The equipment tray of a small rover sticks out sideways from the frame and carries a 0.68 kg battery, and in places a 0.38 kg computer, while the wheels' cleats shake it at up to 12 Hz; this part holds up the tray's outer half so that it rings well above that. From the foot of the frame's upright outer face, at the level of the tray's top, an M4 screw enters the face 62 mm up, and an M3 thread opens upward in the tray 120.4 mm out, in the same cross-plane. Battery and computer leave a gap from 8.5 mm in front of that plane to 6 mm behind it, inside a closed hull, and two are needed a year. Only two screw ears of the computer reach into the gap, up to 4 mm high over the tray with their screws, and no further than 80 mm out.

The stay only has to pull or push along its length, so a narrow strip is enough. The weight is small: about 10 N on the tray, half of it at the stay's foot, gives 5 / sin 25° = 12 N. Stiffness against the 12 Hz beat is what counts.

I take a strip 9 mm wide, which fits the 14.5 mm gap, in 1.9 mm 5052. It falls at 25° from frame to tray, and passes about 10 mm above the screws in the computer's ears. Its upper end is bent 65° to lie flat on the frame, with a 4.5 mm hole for the M4. The lower end is bent 25° to lie flat on the tray, with a 3.4 mm hole for the M3. Each hole sits 11 mm from its bend's corner, so a screw head clears the bend and the eye stays short and stiff.

Laser and two straight bends make it without any tool of its own. The tray's frequency has to be measured with the load on.

The part in CadQuery (millimetres):

```python
"""Tray stay. Hangs the tray's outer half on the M4 screw in the frame. The origin is the upper bend's outer corner, on the frame's face 51 above its foot; x runs down the slope, and z = 0 is the underside."""

import math
import cadquery as cq

CLEAR = {2.5: 2.7, 3: 3.4, 4: 4.5, 5: 5.5, 6: 6.6, 12: 12.4}
FRAME_BOTTOM = -38
CROSS_RODS = [(-164, 24), (3, 18), (160, 9)]
STAY_T, STAY_W, STAY_SLOPE, STAY_EYE, STAY_FOOT = 1.9, 9, 25, 11, 17
STAY_Z = CROSS_RODS[0][1] - STAY_EYE
STAY_L = (STAY_Z - FRAME_BOTTOM) / math.sin(math.radians(STAY_SLOPE))

first, last = (math.radians(angle) for angle in (90 - STAY_SLOPE, STAY_SLOPE))
half = STAY_W / 2

# Each foot's plane lies on its outer face, with y running away from the bend's outer corner
upper = cq.Plane(origin=(0, 0, 0), xDir=(0, 1, 0), normal=(math.sin(first), 0, math.cos(first)))
lower = cq.Plane(origin=(STAY_L, 0, 0), xDir=(0, -1, 0), normal=(-math.sin(last), 0, math.cos(last)))
upper_end, upper_top = (upper.toWorldCoords((0, STAY_FOOT, z)) for z in (0, STAY_T))
lower_end, lower_top = (lower.toWorldCoords((0, STAY_FOOT, z)) for z in (0, STAY_T))

# The strip from the side, with sharp bends
stay = (
    cq.Workplane("XZ")
    .polyline([
        (upper_end.x, upper_end.z),
        (0, 0),
        (STAY_L, 0),
        (lower_end.x, lower_end.z),
        (lower_top.x, lower_top.z),
        (STAY_L - STAY_T * math.tan(last / 2), STAY_T),
        (STAY_T * math.tan(first / 2), STAY_T),
        (upper_top.x, upper_top.z),
    ])
    .close()
    .extrude(half, both=True)
)

# Bends: inside, then outside
stay = stay.edges("|Y").filter(lambda e: abs(e.Center().z - STAY_T) < 0.01).fillet(STAY_T)
stay = stay.edges("|Y and <Z").fillet(2 * STAY_T)

# Corners of the feet
stay = stay.faces("<X or >X").edges("not |Y").fillet(2)

# Screw holes
for foot, screw in ((upper, 4), (lower, 3)):
    stay = stay.cut(cq.Workplane(foot).center(0, STAY_EYE).circle(CLEAR[screw] / 2).extrude(STAY_T))

result = stay
```
